In a robot joint, the cup of a strain wave gear is screwed to the inner ring of the output bearing. Its screws have clearance, so something else must centre it while they are tightened. The same piece steadies a cable tube that passes through the middle.

Heights run along the axis from the output face. The bearing ring has a 26 mm bore from 5 to 26 mm. A flange's pilot fills that bore up to 10. The gear cup lies on the bearing, also with a 26 bore, from 26 to 30. The tube is 16 mm across, ground, and is pushed in from the output side.

All of these turn together. The screws carry the torque. Gear grease is present. 100 a year.

With no torque to carry, this is purely a matter of fit. The ring runs from 10.5 to 30 mm: half a millimetre clear of the pilot, 15.5 mm inside the bearing and 4 mm up into the gear cup, flush with its inner face.

The outside is 25.98, so it enters both bores with 0.02 play, and it is bonded into the bearing. The bore is 16.04 for the tube. Both are turned in one chucking, because an error between them would push the tube off the gear's axis. The far end is then faced in soft jaws.

That leaves a wall of 5 mm, stiff enough to stay round in the chuck. I use 7075-T6, which turns cleanly. Chamfers of 0.3 and 0.5 mm lead in the ring, and one of 0.5 in the bore leads in the tube.

CAD program (FreeCAD, mm):

```python
"""Large centring ring. Centres the flexspline on the output bearing while its screws are tightened, and is the centre tube's second seat"""

import FreeCAD as App
import Part
from FreeCAD import Vector

FIT = 0.04
DOWEL_FIT = 0.02

# z runs from the output's socket face to the cap
bearing = (13, 42, 56)
bearing_z = (6, 25)
boss = 4
tube = 16
gear_low = bearing_z[1] + 1


def half_section(*points):
    """A turned outline through (r, z); a third number chamfers that corner."""
    corners = []
    for before, here, after in zip(points[-1:] + points[:-1], points, points[1:] + points[:1]):
        p = Vector(here[0], 0, here[1])
        corners += [p + (Vector(q[0], 0, q[1]) - p).normalize() * here[2] for q in (before, after)] if len(here) > 2 else [p]
    return Part.Face(Part.makePolygon(corners + corners[:1]))


bore, r, low, top = (tube + FIT) / 2, bearing[0] - DOWEL_FIT / 2, bearing_z[0] + 4.5, gear_low + boss
ring = half_section((bore, low, 0.5), (r, low, 0.3), (r, top, 0.5), (bore, top)).revolve(Vector(0, 0, 0), Vector(0, 0, 1), 360)

result = ring
Part.show(result)
```
